Beside the patient's ankle a motor unit turns a footplate. This part carries the joint's bearing and holds the motor unit's housing against turning. 200 a year.

Datum: the joint's axis; "behind" is toward the knee.
- A plastic bush, 22.08 mm outside, 20 long, with a 0.8 mm flange on the inner side, sits on the axis.
- A 13 mm steel bar comes from behind and ends 15 mm short of the axis. It has M5 threads crossing it at 23 and 37 mm.
- A rail's end, faced by the flange of its plastic bush, is 44 mm behind the axis and is the stop when the bar is pushed in.
- The housing's flat 5 mm steel bracket lies against the outer side. Its two M5 screws go on into the bar's threads.
- A moving link passes on the inner side; link and bracket are 21 mm apart.
- The bracket brings up to 35 N m about the axis, in both directions. There must be no play.
- Wiped with disinfectant.

Reversing torque without play is the main demand. Two screws in clearance holes would creep, so the bracket is located by two 5 mm dowels, pressed into 4.99 mm holes. They stand 30.4 mm apart, one on each side of the bar, and take 35 / 0.0304 = 1.15 kN each. The screws only clamp.

To hold them the body is 32 mm wide, which leaves 2 mm between dowel and bar socket and 2.5 mm outside. It is 20 mm thick, the bush's length, and fits the 21 mm gap with the flange.

The bar's socket is 13.05 mm, 29 deep. At 35 N m it bears about 6 x 35,000 / (13 x 29²) = 19 MPa, low for aluminium 6061-T6. But dry it would miss the demand for no play: it is 0.05 mm wider than the bar, which could rock 0.05 / 29 rad = 0.1° either way, and the screws, 14 mm apart and drawn up to some 5 kN each, hold only about 0.15 x 5 x 14 = 10.5 N m by friction. So the bar is set in the socket with retaining compound, which fills this gap and passes the 19 MPa on in compression, and the screws are tightened before it cures. Bar and body are then replaced as one. Between socket and bush 4 mm of metal remain.

It is milled from the solid, since bore, socket and dowel holes lie in two directions and must agree. The bores' mouths are chamfered for assembly.

CAD program (OpenSCAD, mm):

```openscad
// Drive eye.

$fn = 96;
eps = 0.01;

CLEAR_5 = 5.5;  // clearance hole
LEAD_IN = 0.5;
RAIL_X = [-256, 44];
ANKLE_X = 90;
SLIDE_D = 13;
SLIDE_IN = 29;
GUIDE_FLANGE_T = 2;
EYE_W = 20;
EYE_TAIL = ANKLE_X - RAIL_X[1] - GUIDE_FLANGE_T;
EYE_SCREWS = [-23, -37];
DRIVE_EYE_W = 32;
TORQUE_DOWELS = [[-17, 11], [-38, -11]];
DOWEL_SEAT = 4.99;
BUSH_D = 22;
TAIL_R = 3;

EYE_SOCKET = SLIDE_D + 0.05;  // the slide is set in retaining compound, which fills this gap

// A hole from the origin along +z; mouth: a 90 degree countersink that wide.
module drill(d, depth, mouth = 0) {
    top = mouth > 0
        ? [[mouth / 2 + eps, -eps], [d / 2, (mouth - d) / 2]]
        : [[d / 2, -eps]];
    rotate_extrude()
        polygon(concat([[0, -eps]], top, [[d / 2, depth], [0, depth]]));
}

// The bush's seat, along z, which looks outward, and the slide's socket.
module eye_bores() {
    translate([0, 0, -EYE_W / 2])
        drill(BUSH_D, EYE_W + eps, mouth = BUSH_D + 2 * LEAD_IN);
    translate([-EYE_TAIL, 0, 0])
        rotate([0, 90, 0])
            drill(EYE_SOCKET, SLIDE_IN, mouth = EYE_SOCKET + 2 * LEAD_IN);
}

module outline() {
    hull() {
        circle(d = DRIVE_EYE_W);
        for (side = [-1, 1])
            translate([-EYE_TAIL + TAIL_R, side * (DRIVE_EYE_W / 2 - TAIL_R)])
                circle(r = TAIL_R);
    }
}

module eye() {
    difference() {
        linear_extrude(height = EYE_W, center = true)
            outline();
        eye_bores();
        for (x = EYE_SCREWS)
            translate([x, 0, EYE_W / 2])
                rotate([180, 0, 0])
                    drill(CLEAR_5, EYE_W / 2);
        for (p = TORQUE_DOWELS)
            translate([p[0], p[1], EYE_W / 2])
                rotate([180, 0, 0])
                    drill(DOWEL_SEAT, EYE_W + eps);
    }
}

eye();
```
